- Keeps a grill's lid shut for carrying. Fingers under the lid's handle free it with at most 10 N, in the same move that lifts the lid.
- Datum: its turning axis, along x; y toward the cook, z up out of the lid.
- Bearings: slots 4.3 mm wide in two walls at x = ±41.5 to ±44.2, open below until a cover closes them at z = −2.2.
- The cover is 2.5 mm thick. Its window is 83 mm wide and ends at y = 13.2.
- Spring: at y = 7, z = 0 to 8.5, 5.5 mm outside and 4.3 mm inside; pushes down with 6 N, and 1.5 N more per mm. A spigot of the lid, 3.8 mm thick, reaches into its top down to z = 5.5.
- Ledge on the housing: edge at y = −5.7, z = −32.7. Its underside rises at 10° toward −y, over a pocket about 4.5 mm deep.
- It must snap shut by itself.
- Load: half the lid's weight, 7 N, if the grill is turned over. Steam and fat.
- Number: 60,000 a year.

A bell crank turns the squeeze into a sideways move of the hook: a paddle toward the cook, a tongue downward. It is one moulding of PBT-GF30, with 4 mm stubs as its axle, so there is no separate pin.

The hook's tip is 32.6 mm below the axis and about 2.8 mm past the ledge's edge, measured along y. Its upper face is undercut by 12°. A pull of 7 N on the lid still turns it outward with about 20 N·mm, but the spring holds it in with 6 × 7 = 42 N·mm. Below, a ramp rides over the ledge on closing and the spring pulls the hook under.

A swing of 9° moves the tip by 32.6 × sin 9° = 5.1 mm, well clear. A spigot inside the spring ends that swing. Pressed on its bar, about 10.3 mm from the axis, the paddle needs 6 × 7 / 10.3 = 4.1 N at first and about 5.2 N at the end.

The paddle's front edge rests on the rim of the cover's window, which sets the shut position. The tongue is 82 mm wide, with ribs at its sides.

The model, in CadQuery:

```python
"""Catch. A bell crank about its stubs: the paddle in front, the hooked tongue below."""

from math import cos, radians, sin, tan
import cadquery as cq

GRIP_Z = -9.5
CATCH_X, CATCH_Y, CATCH_Z, STUB_D, CATCH_SWING = 41, 44, -7.3, 4, 9
HOOK_Y, HOOK_Z, BARB_L = 35.5, -39.9, 6  # the barb reaches about 2.8 under its ledge
CATCH_SPRING_Y = 51
CATCH_SPRING_L = 8.5


def slope(angle):
    return tan(radians(angle))


def peg(x, y, z0, z1, d, draft=1):
    """A round boss or core that narrows from z0 toward z1."""
    h = abs(z1 - z0)
    return cq.Solid.makeCone(d / 2, d / 2 - h * slope(draft), h, cq.Vector(x, y, z0), cq.Vector(0, 0, z1 - z0))


BARB = cq.Vector(HOOK_Y - CATCH_Y, HOOK_Z - CATCH_Z)


def catch_slab():
    depth = 8 - BARB.y
    foot = CATCH_X - depth * slope(0.6)
    return (
        cq.Workplane("XZ")
        .polyline([(-CATCH_X, 0), (CATCH_X, 0), (foot, -depth), (-foot, -depth)])
        .close()
        .extrude(40, both=True)
    )


low, bottom, back, arm = GRIP_Z - CATCH_Z, BARB.y - 6.5, BARB.x + BARB_L, CATCH_SPRING_Y - CATCH_Y

outline = [
    (back + 0.4, 0), (14.5, 0), (14.4, low), (11.6, low), (11.5, low - 2.5), (9.2, low - 2.5), (9.1, low), (back + 3, low),
    (back + 2.4, bottom), (back, bottom), (BARB.x + 0.05, BARB.y - 1), (BARB.x, BARB.y), (back, BARB.y - BARB_L * slope(12)),
]
body = cq.Workplane("YZ").polyline(outline).close().extrude(CATCH_X + 1, both=True)

# "YX" faces down, so the ribs narrow toward the bottom
ribs = (
    cq.Workplane("YX", origin=(0, 0, low))
    .pushPoints([(back + 3, CATCH_X - 0.7), (back + 3, -CATCH_X + 0.7)])
    .rect(4, 3.4)
    .extrude(low - bottom, taper=0.6)
)

stubs = cq.Workplane("YZ").circle(STUB_D / 2).extrude(CATCH_X + 3.2, both=True)

result = (
    body.union(ribs)
    .intersect(catch_slab())
    .union(stubs)
    .union(peg(0, arm, 0, (CATCH_SPRING_L - 3 - (arm + 1.8) * sin(radians(CATCH_SWING))) / cos(radians(CATCH_SWING)), 3.8))  # spigot and stop
)
```
